One of two fixed blades in a hand shear for sheet steel, this part holds the sheet's edge while a 5.6 mm thick blade rocks past its inner face with a 0.1 mm gap. The datum is the front M5 screw, with a second M5 screw 44 mm behind it: at mid-stroke the straight part of the moving edge runs from 25.4 ahead and 7.4 below the screw line to 35.3 ahead and 8.4 below, and swings 1.9° either way about the front screw. Two 8 mm spacer bushings press on the inner face, a cheek lies 4.53 mm outside them, and the pocket ends 58.5 mm behind the datum and 7.5 mm above the line; the cut loads the edge with 875 N at 29 mm ahead, and 6,000 are needed a year.

A keen edge and a flat face that keeps a 0.1 mm gap call for O1 tool steel, laser cut, drilled, hardened and ground. At 4.5 mm thick it fills the space to the cheek with 0.03 mm to spare, so the screws clamp it firmly. Their holes are 5.3 mm.

The cutting edge runs from 10 mm below the screw line, near the front screw, to 5.8 mm below it 34 mm ahead, where the rounded tip begins. It rises by 5.4° where the moving edge falls by 6°, so the two meet at about 11° and shear a little at a time. The edge face leans back 10° from square, leaving an 80° edge on the inner side.

The weakest section is at the front hole, 16 mm deep. There 875 × 29 = 25,400 N mm gives about 140 N/mm², which the hardened steel carries easily.

From 19 mm ahead the outer face is thinned at 9° toward the edge.

CAD program (FreeCAD, mm):

```python
"""Right blade."""

import math

import FreeCAD as App
import Part
from FreeCAD import Vector

BLADE_HOLES = 44
SCREW_HOLE = 5.3
SIDE_T = 4.5
EDGE_ANGLE = 80
NOSE_FROM, NOSE_TAPER, NOSE_RUN_OUT = (-19, 5), 9, 2.286  # the side blades' noses are thinned toward the edge
SIDE_BLADE = [(-39.5, -5.3, 1.8), (10, -10), (51.5, -10.5, 1.5), (51.5, 7, 1.5), (-18.5, 7, 8)]


def nearest_edge(shape, point):
    return min(shape.Edges, key=lambda edge: edge.CenterOfMass.distanceToPoint(point))


def make_left_blade():
    corners = [Vector(*corner[:2]) for corner in SIDE_BLADE]
    toe, heel = corners[:2]
    outline = Part.makePolygon(corners + corners[:1])
    blade = Part.Face(outline).extrude(Vector(0, 0, SIDE_T))
    for x, y, *radius in SIDE_BLADE:
        if radius:
            blade = blade.makeFillet(radius[0], [nearest_edge(blade, Vector(x, y, SIDE_T / 2))])
    holes = [Part.makeCylinder(SCREW_HOLE / 2, SIDE_T, Vector(x, 0, 0)) for x in (0, BLADE_HOLES)]

    # the cutting edge's relief
    edge_direction = math.degrees(math.atan2(heel.y - toe.y, heel.x - toe.x))
    relief = Part.makeBox(200, 200, 20, Vector(-100, -100, 0))
    relief.Placement = App.Placement(toe, App.Rotation(edge_direction, 0, EDGE_ANGLE))

    nose = Part.makeBox(30, 40, 10, Vector(-30, -20, 0))
    nose = nose.makeFillet(NOSE_RUN_OUT, [nearest_edge(nose, Vector(0, 0, 0))])
    nose.Placement = App.Placement(Vector(*NOSE_FROM, SIDE_T), App.Rotation(Vector(1, 0, 0), NOSE_TAPER))

    return blade.cut(holes).cut(relief).cut(nose)


result = make_left_blade().mirror(Vector(0, 0, 0), Vector(0, 0, 1))
Part.show(result)
```
